- Sets the preload of two 6001 bearings in a drone motor by keeping their inner rings apart.
- The outer rings are held exactly 13.00 mm apart by another spacer. Clamping must draw the inner rings 0.05 mm closer than that.
- Shaft: 12.005 mm, with a 0.5 mm chamfer on its nose. It is pushed in last, blind, through both bearings.
- Until then this part lies loose inside a rib of 17.2 mm bore in the outer spacer.
- The inner rings' faces reach from 12 to about 17 mm diameter. The part must not touch the outer rings.
- Clamp load: about 3 kN, from an M5 screw.
- Needed: 800 a year.

Length is the size that matters: 13.00 less 0.05 gives 12.95 mm. I turn the ring from 304 stainless, which stays clean in a damp motor and is stiff. Under 3 kN it shortens by 3,000 x 12.95 / (99 x 193,000) = 0.002 mm, so the preload stays as cut. Aluminium would give nearly three times that.

The outside is 16.5 mm, which bears on the inner rings alone and turns freely inside the 17.2 mm rib. The bore is 12.1 mm, an easy slide on the shaft.

The loose fit has to let the shaft find its way in. The ring can sag 0.35 mm off the axis, which leaves its bore's edge 5.7 mm from centre on the near side. The shaft's chamfered nose is 5.5 mm in radius, so it enters and lifts the ring true. All edges have a 0.3 mm chamfer, which also keeps burrs off the bearing faces.

The model, in FreeCAD:

```python
"""Inner spacer."""

import FreeCAD as App
import Part
from FreeCAD import Vector

BEARING, BEARING_Z = (12, 28, 8), (32, 53)  # 6001
PRELOAD = 0.05
SPACER_D = 16.5


def ring_profile(outside, bore, start, end, edge=0.3):
    r, b = outside / 2, bore / 2
    return [(b + edge, start), (r - edge, start), (r, start + edge), (r, end - edge), (r - edge, end), (b + edge, end), (b, end - edge), (b, start + edge)]


SPACER_Z = (BEARING_Z[0] + BEARING[2], BEARING_Z[1])
INNER_SPACER_PROFILE = ring_profile(SPACER_D, BEARING[0] + 0.1, SPACER_Z[0] + PRELOAD, SPACER_Z[1])

points = [Vector(r, 0, z) for r, z in INNER_SPACER_PROFILE]
section = Part.Face(Part.makePolygon(points + points[:1]))
result = section.revolve(Vector(0, 0, 0), Vector(0, 0, 1), 360)

Part.show(result)
```
